- Props a snow auger's flight against the sideways push of snow and ice.
- Datum: tube axis, and the middle of the tube section along it.
- Tube: 28 mm outside, steel.
- Flight: 3 mm steel, 140 mm outer radius, joined to the tube by a flat spoke about 50 mm wide at the root. The spoke is tilted about 19° across its width at the tube. On the side away from the snow its surface lies within 4.8 mm of the datum over the middle 4 mm of that width, and reaches about 12 mm at the edge.
- The tube runs on to 59.5 mm from the datum.
- Each section has two flights and slips at 125 N m.
- Permanently joined; wet snow, stones, salt.
- 4,000 a year.

A 3 mm spoke is strong round the shaft but weak along it. At the tube its section modulus is only 50 x 3² / 6 = 75 mm³. A rib standing on edge behind it makes a T-section of about 1,000 mm³.

The rib is a 4 mm triangle in S235. It runs from the tube's surface out to 80 mm radius, and along the tube from 4.9 to 32 mm. The 4.9 mm start just clears the tilted flight, so the plate drops into place and the weld fills the gap. Depth is greatest at the tube, where the bending is, and falls to 5 mm at the outer end. Two corners are rounded by 3 mm.

It is laser-cut flat, needs no bend, and nests tightly on a sheet.

The weak section now lies near the gusset's thin outer end. A stone caught under one flight may bend it there; that remains to be tested.

The model, in FreeCAD:

```python
"""Flight gusset."""

import FreeCAD as App
import Part
from FreeCAD import Vector

PLATE = 4
HUB_TUBE_D = 28
GUSSET_R, GUSSET_SPAN = 80, (4.9, 32)  # behind each flight's spoke


def make_flight_gusset():
    """x outward from the tube's axis, y along the tube from the middle of its section; z from one face of the plate, with the axis at mid-thickness (z = 2)."""
    r, (y0, y1) = HUB_TUBE_D / 2, GUSSET_SPAN
    corners = [(r, y0), (GUSSET_R, y0), (GUSSET_R, y0 + 5), (r + 5, y1), (r, y1)]
    outline = Part.makePolygon([Vector(x, y, 0) for x, y in corners + corners[:1]])
    plate = Part.Face(outline).extrude(Vector(0, 0, PLATE))
    rounded = [Vector(x, y, PLATE / 2) for x, y in corners[2:4]]
    edges = [e for e in plate.Edges if any(e.CenterOfMass.distanceToPoint(p) < 0.01 for p in rounded)]
    return plate.makeFillet(3, edges)


result = make_flight_gusset()
Part.show(result)
```
